A turning sensor head stands on a drone's back. This housing carries it and covers its drive. Datum: the head's axis, z from the ground, y to the rear.

- Seat: a D-shaped recess in the body at z = 53.9, 15.3 mm to each side, its round front centred on y = -2.6 and its straight back at y = 25. The body's wall is 1.25 mm thick, with a slot on each side from x = 13.1 to 15.2, 8.1 long about y = 2.75.
- Head bearing: 8 x 12 x 3.5, lower face at z = 66.8, put in from above. The head turns just over it, from z = 70.5.
- A gear, with a collar 10.2 mm across that reaches up to the bearing's inner ring, runs on the head's spindle below the bearing. Its pinion, at y = 12.1, has its top at z = 65.1 and must not climb off its shaft.
- The drive's circuit board comes up from below, its top face at z = 57.1, with fixing holes at (0, -12.8) and (±9.3, 18.3).
- The housing must come off by hand, yet hold when the 250 g drone is lifted by it. 60,000 a year.

I mould this as one ABS hood with 1.1 mm walls, drawn upward. It is 30.2 mm wide at the seat and narrows in two tiers to z = 70.3, flush with the bearing's top and 0.2 mm under the head.

The bearing is bonded into a 12 mm seat in a boss that hangs from the roof. A ledge with a 10.6 mm hole carries it from below and lets the spindle and the gear's collar through. A second boss ends 0.4 mm above the pinion, so the pinion needs no fastening of its own. Three more come down to the board and take 1.4 mm screws from below.

To come off by hand, each flank has two slits up to z = 59.4, which free a tab about 10 mm wide. A hook at its foot catches 0.45 mm under the body's wall. Pressing both tabs in releases the turret. The hooks' flat tops share the 2.5 N of a lifted drone. Three ribs above each tab give grip.

CAD program (CadQuery, mm):

```python
"""Turret base."""

import math
import cadquery as cq

WALL, SHELL = 1.1, 1.25  # of this housing, and of the body under it
DRAFT = 1
RIB_DRAFT = 0.6
GAP = 0.1
GLUE = 0.08  # play on the diameter of a bonded seat
BIG, SMALL = 1.7, 1.4  # thread-forming screws
PILOT = {BIG: 1.35, SMALL: 1.1}
BOSS = {BIG: 3.8, SMALL: 3.2}
CUP_DEPTH = 1.3
SEAT = 53.9
BASE_HALF, BASE_ARC, BASE_BACK = 15.1, -2.6, 24.8
BASE_CONE = [(SEAT, 0, 0), (60, 0.15, 0.15), (67, 4.2, 3)]  # z, inset of the sides, of the back
BASE_TIER = [(67, 5.9, 5), (70.3, 6.7, 5.8)]
TAB, HOOK = (-3, 8.5), (-1, 6.5)
TURRET_SCREWS = [(0, -12.8), (9.3, 18.3), (-9.3, 18.3)]
TURRET_BOARD_Z = SEAT + WALL + CUP_DEPTH
MODULE, WHEEL_TEETH, PINION_TEETH, GEAR_Z, GEAR_WIDTH = 0.5, 32, 16, 62.6, 2.5
GEAR_CENTRES = MODULE * (WHEEL_TEETH + PINION_TEETH) / 2 + GAP  # opened up for the scatter of the mouldings
BEARING_OUTER = 12
BEARING_Z = 66.8


def along(profile, y0, y1):
    """An (x, z) profile drawn out along y."""
    return cq.Workplane("XZ", origin=(0, y1, 0)).polyline(profile).close().extrude(y1 - y0)


def cone(x, y, z0, z1, d0, d1):
    return cq.Solid.makeCone(d0 / 2, d1 / 2, abs(z1 - z0), cq.Vector(x, y, z0), cq.Vector(0, 0, math.copysign(1, z1 - z0)))


def post(x, y, root, tip, d):
    """A drafted boss or core pin, d across at its tip."""
    return cone(x, y, root, tip, d + 2 * abs(tip - root) * math.tan(math.radians(RIB_DRAFT)), d)


def pilot(x, y, mouth, end, size):
    """The hole for a thread-forming screw, with its lead-in."""
    lead_in = cone(x, y, mouth, mouth + math.copysign(0.35, end - mouth), PILOT[size] + 0.5, PILOT[size] - 0.1)
    return cq.Workplane(obj=post(x, y, mouth, end, PILOT[size] - 0.05)).union(lead_in)


def base_outline(z, side=0.0, back=0.0):
    r, rear, corner = BASE_HALF - side, BASE_BACK - back, 2
    c = math.sqrt(0.5)
    bulge = corner * (1 - c)
    return (
        cq.Workplane("XY", origin=(0, 0, z))
        .moveTo(0, BASE_ARC - r)
        .threePointArc((r * c, BASE_ARC - r * c), (r, BASE_ARC))
        .lineTo(r, rear - corner)
        .threePointArc((r - bulge, rear - bulge), (r - corner, rear))
        .lineTo(corner - r, rear)
        .threePointArc((bulge - r, rear - bulge), (-r, rear - corner))
        .lineTo(-r, BASE_ARC)
        .threePointArc((-r * c, BASE_ARC - r * c), (0, BASE_ARC - r))
        .close()
        .val()
    )


def base_body(wall=0.0):
    foot, knee, shoulder = BASE_CONE
    cone_rows = [
        (foot[0] - wall, foot[1] + wall, foot[2] + wall),
        (knee[0] - 0.3 * wall, knee[1] + wall, knee[2] + wall),
        (shoulder[0] - wall, shoulder[1] + 0.6 * wall, shoulder[2] + 0.7 * wall),
    ]
    tier_rows = [(z - wall, side + wall, back + wall) for z, side, back in BASE_TIER]
    lower = cq.Solid.makeLoft([base_outline(*row) for row in cone_rows], True)
    upper = cq.Solid.makeLoft([base_outline(*row) for row in tier_rows], True)
    return cq.Workplane(obj=lower).union(upper)


def tab_slits():
    z0, z1 = SEAT - 1, BASE_CONE[1][0] - 0.6
    return (
        cq.Workplane("XY", origin=(0, 0, z0))
        .pushPoints([((13 + 60) / 2, y) for y in TAB])
        .rect(60 - 13, 1.4)
        .extrude(z1 - z0, taper=DRAFT)
        .mirror("YZ", union=True)
    )


def flank(z):
    return BASE_HALF - 0.15 - (inset - 0.15) * (z - knee) / (shoulder - knee)


top, board_top = BASE_TIER[1][0], TURRET_BOARD_Z + 0.8
(knee, *_), (shoulder, inset, _) = BASE_CONE[1:]

room = base_body(WALL)
for x, y in TURRET_SCREWS:
    room = room.cut(post(x, y, top, board_top, BOSS[SMALL]))
room = room.cut(post(0, 0, top, BEARING_Z - 1, BEARING_OUTER + 2.2))
room = room.cut(post(0, GEAR_CENTRES, top, GEAR_Z + GEAR_WIDTH + 0.4, 2.6))  # keeps the pinion on its shaft

base = base_body()

# grip ribs
for k, z in enumerate((60.9, 62.6, 64.3)):
    rib = along(
        [(flank(z) - 0.2, z - 0.5), (flank(z) + 0.3, z - 0.45), (flank(z) + 0.25, z + 0.3), (flank(z) - 0.6, z + 0.4)],
        TAB[0] + 0.5 * k + 0.6,
        TAB[1] - 0.6,
    )
    base = base.union(rib).union(rib.mirror("YZ"))

base = base.cut(room)

# hooks
catch = SEAT - SHELL - 2 * GAP
hook = along(
    [
        (BASE_HALF - 1, SEAT + 0.3),
        (BASE_HALF - 0.05, SEAT + 0.3),
        (BASE_HALF - 0.05, catch),
        (BASE_HALF + 0.55, catch),
        (BASE_HALF + 0.55, catch - 0.3),
        (BASE_HALF - 0.3, catch - 2),
        (BASE_HALF - 1, catch - 2),
    ],
    *HOOK,
)
base = base.union(hook).union(hook.mirror("YZ"))

base = base.cut(tab_slits())

bearing_seat = (
    cq.Workplane("XY", origin=(0, 0, BEARING_Z - 2))
    .circle((BEARING_OUTER - 1.4) / 2)
    .extrude(top - BEARING_Z + 2)
    .union(post(0, 0, top, BEARING_Z, BEARING_OUTER + GLUE / 2))
    .union(cone(0, 0, top, top - 0.3, BEARING_OUTER + 0.7, BEARING_OUTER + GLUE / 2))
)
base = base.cut(bearing_seat)

for x, y in TURRET_SCREWS:
    base = base.cut(pilot(x, y, board_top, board_top + 4.2, SMALL))

result = base
```
